Two belts in each robot forearm are tensioned by pushing a sliding motor plate, and we need the fixed part that does the pushing. That is 600 a year.

It stands on a machined aluminium flat, 14 mm wide along the push and 23.5 mm long across it; threads may go 9 mm deep. The motor plate is steel, 6 mm thick, and slides at the level of this flat. Its square edge stands 10 mm from the middle of the flat, and moves 2 mm either way. Push at mid-thickness, give or take 1 mm, and about midway along the flat.

The push reaches 250 N. It is set with a hand key from the side away from the plate and must stay put afterwards. One of the belts runs 15 mm above the flat, so everything, fastenings included, stays below that.

The job is a fine, lasting push of 250 N in a low space. An M4 jack screw through a small block does it, and a hand key reaches its far end. Medium threadlocker keeps the screw where it is set.

The block is 12 × 23 × 9 mm, milled from 6061 bar. The jack's thread runs through all 12 mm, which is plenty for 250 N in aluminium. It lies 3.5 mm above the base, within the 6 mm plate's edge, and has 1.5 mm of metal under it.

Two M4 screws hold the block, 7 mm to either side of the jack, so the push passes between them and doesn't twist it. Their 4.5 mm holes leave 2.75 mm of wall to the jack's thread. With 4 mm heads on a 9 mm block the whole stands 13 mm high and clears the belt by 2 mm.

At 600 a year a drilling jig for the cross hole pays.

The model, in build123d:

```python
"""Tension block."""

import math
from typing import NamedTuple
from build123d import *

PITCH = {3: 0.5, 4: 0.7, 5: 0.8, 6: 1, 8: 1.25, 10: 1.5}
TAP_DRILL = {3: 2.5, 4: 3.3, 5: 4.2, 6: 5, 8: 6.8, 10: 8.5}
CLEARANCE = {3: 3.4, 4: 4.5, 5: 5.5, 6: 6.6, 8: 9, 10: 11}
DRILL_POINT = 0.3  # of the diameter
X, Y, Z = Vector(1, 0, 0), Vector(0, 1, 0), Vector(0, 0, 1)
ALONG = {"x": X, "y": Y, "z": Z}


def point(axis, at, u, v):
    return Vector({"x": (at, u, v), "y": (u, at, v), "z": (u, v, at)}[axis])


def across(axis, at):
    """The sketch plane square to an axis; it has the two other coordinates, in the order x, y, z."""
    return Plane(point(axis, at, 0, 0), x_dir=Y if axis == "x" else X, z_dir=-Y if axis == "y" else ALONG[axis])


def polar(radius, angle, centre=(0, 0)):
    return centre[0] + radius * math.cos(math.radians(angle)), centre[1] + radius * math.sin(math.radians(angle))


def corners(*points):
    """A shape from its corners (u, v, radius), anticlockwise. A shape is a list of circles with a belt drawn round them; a hollow corner has a negative radius."""
    shape = []
    for before, (u, v, *radius), after in zip((points[-1], *points), points, (*points[1:], points[0])):
        a, b = ((Vector(p[0], p[1]) - Vector(u, v)).normalized() for p in (before, after))
        r = radius[0] if radius else 0
        centre = Vector(u, v) + (a + b) * (r / abs(a.cross(b).Z) if r else 0)
        shape.append((centre.X, centre.Y, r if a.cross(b).Z < 0 else -r))
    return shape


def rect(u0, v0, u1, v1, r=0):
    return corners((u0, v0, r), (u1, v0, r), (u1, v1, r), (u0, v1, r))


def tangents(shape):
    """The straight runs of a shape: start, end and heading of each."""
    runs = []
    for (u0, v0, r0), (u1, v1, r1) in zip(shape, (*shape[1:], shape[0])):
        heading = math.degrees(math.atan2(v1 - v0, u1 - u0) - math.asin((r1 - r0) / math.hypot(u1 - u0, v1 - v0)))
        runs.append((polar(r0, heading - 90, (u0, v0)), polar(r1, heading - 90, (u1, v1)), heading))
    return runs


def sketch(shape):
    if len(shape) == 1:
        return Face(Wire.make_circle(shape[0][2], Plane((*shape[0][:2], 0))))
    edges, runs = [], tangents(shape)
    for (u, v, r), (_, arrive, before), (leave, end, after) in zip(shape, (runs[-1], *runs), runs):
        if abs(r) > 1e-6:
            turn = (after - before) % 360 - 360 * (r < 0)
            edges.append(Edge.make_three_point_arc(arrive, polar(r, before + turn / 2 - 90, (u, v)), leave))
        edges.append(Edge.make_line(leave, end))
    return Face(Wire(edges))


def chamfered(profile):
    """A turned profile of (diameter, z, chamfer) as plain (radius, z) points."""
    points, out = [Vector(d / 2, z) for d, z, *_ in profile], []
    for k, (_, _, *size) in enumerate(profile):
        ways = [(points[n % len(points)] - points[k]).normalized() * size[0] for n in (k - 1, k + 1)] if size else [Vector()]
        out += [((points[k] + way).X, (points[k] + way).Y) for way in ways]
    return out


def pad(shape, axis, start, end, mode=Mode.ADD):
    extrude(across(axis, start) * sketch(shape), end - start, dir=ALONG[axis], mode=mode)


def spun(shape, at=(0, 0, 0), along=Z, mode=Mode.ADD):
    """A shape of (radius, height) revolved about an axis."""
    axis = Plane(at, z_dir=along)
    revolve(Plane(at, x_dir=axis.x_dir, z_dir=-axis.y_dir) * sketch(shape), Axis(at, along), mode=mode)


def turned(profile, at=(0, 0, 0), along=Z, mode=Mode.ADD):
    spun([(r, z, 0) for r, z in chamfered(profile)], at, along, mode)


class Holes(NamedTuple):
    """Like holes. Their spots lie on the face that a head bears on; sink is a counterbore (across, high) over that face."""

    spots: list
    into: Vector
    d: float
    depth: float
    kind: str = "through"  # or blind, blind reamed, tap, tap through, ream, ream through
    sink: tuple = ()
    onward: float = 0  # a port is drilled on so far past its thread

    def then(self, gap, d, depth, kind="tap"):
        """The holes that these lead into."""
        return Holes([p + self.into * gap for p in self.spots], self.into, d, depth, kind)

    def placed(self, location):
        return self._replace(spots=[(location * Pos(p)).position for p in self.spots], into=(location * Pos(self.into)).position - location.position)

    def drilled(self):
        """The drill's diameter, and how deep it goes at that diameter."""
        if self.kind.startswith("tap"):
            return TAP_DRILL[self.d], self.depth + (self.onward or 3 * PITCH[self.d] * (self.kind == "tap"))
        return (round(self.d - (0.2 if self.d < 13 else 0.5), 1), self.depth + (self.kind == "ream")) if self.kind.startswith("ream") else (self.d, self.depth)

    def threads(self):
        return [{"male": False, "d": self.d, "pitch": PITCH[self.d], "from": list(p), "to": list(p + self.into * self.depth)} for p in self.spots]

    def solids(self):
        drill, deep = self.drilled()
        top = [(0, -self.sink[1]), (self.sink[0], -self.sink[1]), (self.sink[0], 0), (self.d, 0)] if self.sink else [(0, -0.5), (self.d, -0.5)]
        step = [(self.d, self.depth), (drill, self.depth)] if self.kind in ("tap", "ream") else []
        end = [(self.d, self.depth + 0.5), (0, self.depth + 0.5)] if "through" in self.kind else [(drill, deep), (0, deep + DRILL_POINT * drill)]
        with BuildPart() as hole:
            turned(top + step + end)
        return [Plane(p, z_dir=self.into) * hole.part for p in self.spots]


def holes(axis, at, way, spots, d, depth, kind="through", sink=()):
    return Holes([point(axis, at, *p) for p in spots], ALONG[axis] * way, d, depth, kind, sink)


def cut(*features):
    for feature in features:
        add(feature.solids(), mode=Mode.SUBTRACT)


BLOCK = (12, 23, 9)
BLOCK_BOLTS = holes("z", BLOCK[2], -1, [(0, -7), (0, 7)], CLEARANCE[4], BLOCK[2])
BLOCK_SHAPE = rect(-BLOCK[0] / 2, -BLOCK[1] / 2, BLOCK[0] / 2, BLOCK[1] / 2, 2)
JACK = holes("x", -BLOCK[0] / 2, 1, [(0, 3.5)], 4, BLOCK[0], "tap through")

with BuildPart() as block:
    pad(BLOCK_SHAPE, "z", 0, BLOCK[2])
    cut(BLOCK_BOLTS, JACK)

result = block.part
```
